This holder joins a 26 g thermal camera to the motor that tilts it, in the gimbal of a drone built 400 times a year. From the camera's centre, its 21 mm square body ends 10.5 mm to the side and 11.5 mm behind, and its back has two M2 threads, 6 mm above and below the centre; the motor's output face is 14.5 mm to the side, with two M2 threads 5.5 mm above and below the axis and a 5 mm hollow shaft that brings the camera's cables. A flanged nylon bush, made for a 5 mm hole, keeps them off the holder's cut edge. All threads are 3.5 mm deep, the M2 × 5 screws have heads 1.6 mm high, the motor gives up to 0.05 N·m, and landings reach 4 g.

The camera is held at its back and the motor sits at its side, so an L-shaped strip joins them with one bend. The load is tiny: 0.026 × 9.81 × 4 = 1 N. I use 2 mm aluminium 5052-H32, laser-cut and bent. At that thickness the M2 × 5 screws go 3 mm into threads 3.5 mm deep.

The side limb runs from 12.5 to 14.5 mm, which leaves 2 mm beside the camera. The motor screws' heads fit in that gap with 0.4 mm to spare. The inside bend radius is also 2 mm, so the curve ends just where the camera's back edge begins, and the back seats flat.

The strip is 18 mm wide. The motor end has a 5 mm hole for the cables and their bush between its two screw holes, and is rounded to 8.5 mm. The camera end stops 7 mm past the centre, enough to cover both screws.

The model, in FreeCAD:

```python
"""Camera cradle. The origin is the camera's centre; X points to the motor, Y down and Z to the camera's back."""

import math
import FreeCAD as App
import Part
from FreeCAD import Vector

CLEAR_M2 = 2.3
CAMERA_L = 23
SERVO_BORE = 5
SERVO_PCD = 11
LINK_T, LINK_R, LINK_W = 2, 2, 18
CRADLE_X, CAMERA_SCREWS = 12.5, 12

SERVO_HOLES = [(0, side * SERVO_PCD / 2) for side in (1, -1)]
CRADLE_PATH = [(CRADLE_X + LINK_T, -LINK_W / 2), (CRADLE_X + LINK_T, CAMERA_L / 2 + LINK_T), (-LINK_W / 2 + 2, CAMERA_L / 2 + LINK_T)]
CAMERA_HOLES = [(0, side * CAMERA_SCREWS / 2) for side in (1, -1)]
CRADLE_ENDS = (8.5, 3)

# Side view of the strip, inside the path (x, z) of its outer face
x_out, z_low = CRADLE_PATH[0]
x_tip, z_out = CRADLE_PATH[-1]
x_in, z_in = x_out - LINK_T, z_out - LINK_T
x_bend, z_bend = x_in - LINK_R, z_in - LINK_R


def at(x, z):
    return Vector(x, -LINK_W / 2, z)


def bend(radius):
    """Quarter arc about the bend's centre, from the upright leg to the level one."""
    d = radius * math.sqrt(0.5)
    return Part.Arc(at(x_bend + radius, z_bend), at(x_bend + d, z_bend + d), at(x_bend, z_bend + radius)).toShape()


section = Part.Wire([
    Part.makeLine(at(x_out, z_low), at(x_out, z_bend)),
    bend(LINK_R + LINK_T),
    Part.makeLine(at(x_bend, z_out), at(x_tip, z_out)),
    Part.makeLine(at(x_tip, z_out), at(x_tip, z_in)),
    Part.makeLine(at(x_tip, z_in), at(x_bend, z_in)),
    bend(LINK_R),
    Part.makeLine(at(x_in, z_bend), at(x_in, z_low)),
    Part.makeLine(at(x_in, z_low), at(x_out, z_low)),
])
link = Part.Face(section).extrude(Vector(0, LINK_W, 0))

# Round the corners at each tip
at_tip = [e for e in link.Edges if abs(e.Length - LINK_T) < 0.01 and abs(e.CenterOfMass.z - z_low) < 0.01]
link = link.makeFillet(CRADLE_ENDS[0], at_tip)
at_tip = [e for e in link.Edges if abs(e.Length - LINK_T) < 0.01 and abs(e.CenterOfMass.x - x_tip) < 0.01]
link = link.makeFillet(CRADLE_ENDS[1], at_tip)

# Servo bore and screws through the upright leg, camera screws through the level one
holes = [Part.makeCylinder(SERVO_BORE / 2, LINK_T + 2, Vector(x_in - 1, 0, 0), Vector(1, 0, 0))]
holes += [Part.makeCylinder(CLEAR_M2 / 2, LINK_T + 2, Vector(x_in - 1, y, z), Vector(1, 0, 0)) for z, y in SERVO_HOLES]
holes += [Part.makeCylinder(CLEAR_M2 / 2, LINK_T + 2, Vector(x, y, z_in - 1)) for x, y in CAMERA_HOLES]

result = link.cut(holes)
Part.show(result)
```
